Two flat plates, each 2 mm thick, form the body of a small quadcopter. Other pieces near the edge already hold them 24 mm apart. Further inboard, something must keep that distance and tie the plates together, so that neither bows when the arms push and pull on them.

- Distance between the plates' inner faces: 24 mm.
- Each plate has a 2.7 mm hole for an M2.5 screw; the two holes are in line. The screws in stock are 6 mm long under the head.
- Worst load: 50 N of compression, if a landing falls on a single piece.
- Either plate must come off without loosening the piece from the other.
- Wet grass, outdoor use.
- 24,000 a year.

A through bolt would free both plates at once, so each end gets its own M2.5 thread. A moulded piece would need two inserts; aluminium 6061-T6 takes the threads directly and is light. I turn it from 5 mm round bar, saw and face it to 24 mm, tap both ends and anodise it against the wet.

A 6 mm screw passes 2 mm of plate and enters 4 mm. The thread is 6 mm deep, so the screw clamps before it bottoms. The drill goes 8 mm deep to leave room for the tap, and solid metal remains in the middle.

Around the thread the wall is 1.25 mm. Chamfers of 0.3 mm inside and outside leave about 7.7 mm² of end face, so 50 N presses on the plate with 6.5 MPa. Both ends are alike, so it cannot go in the wrong way round.

CAD program (CadQuery, mm):

```python
"""Spacer."""

import math
import cadquery as cq

BODY_GAP = 24
THREAD = 2.5
POST_D = 5
POST_CHAMFER = 0.3
POST_THREAD, POST_DRILL, TAP_DRILL = 6, 8, 2.05
length = BODY_GAP

point = TAP_DRILL / 2 / math.tan(math.radians(59))
hole = (
    cq.Workplane("XZ")
    .polyline([
        (0, 0), (THREAD / 2 + POST_CHAMFER, 0), (THREAD / 2, POST_CHAMFER), (THREAD / 2, POST_THREAD),
        (TAP_DRILL / 2, POST_THREAD), (TAP_DRILL / 2, POST_DRILL), (0, POST_DRILL + point),
    ])
    .close()
    .revolve(360, (0, 0, 0), (0, 1, 0))
)
post = (
    cq.Workplane("XY")
    .circle(POST_D / 2)
    .extrude(length)
    .edges("%CIRCLE")
    .chamfer(POST_CHAMFER)
    .cut(hole)
    .cut(hole.mirror("XY", (0, 0, length / 2)))
)

result = post
```
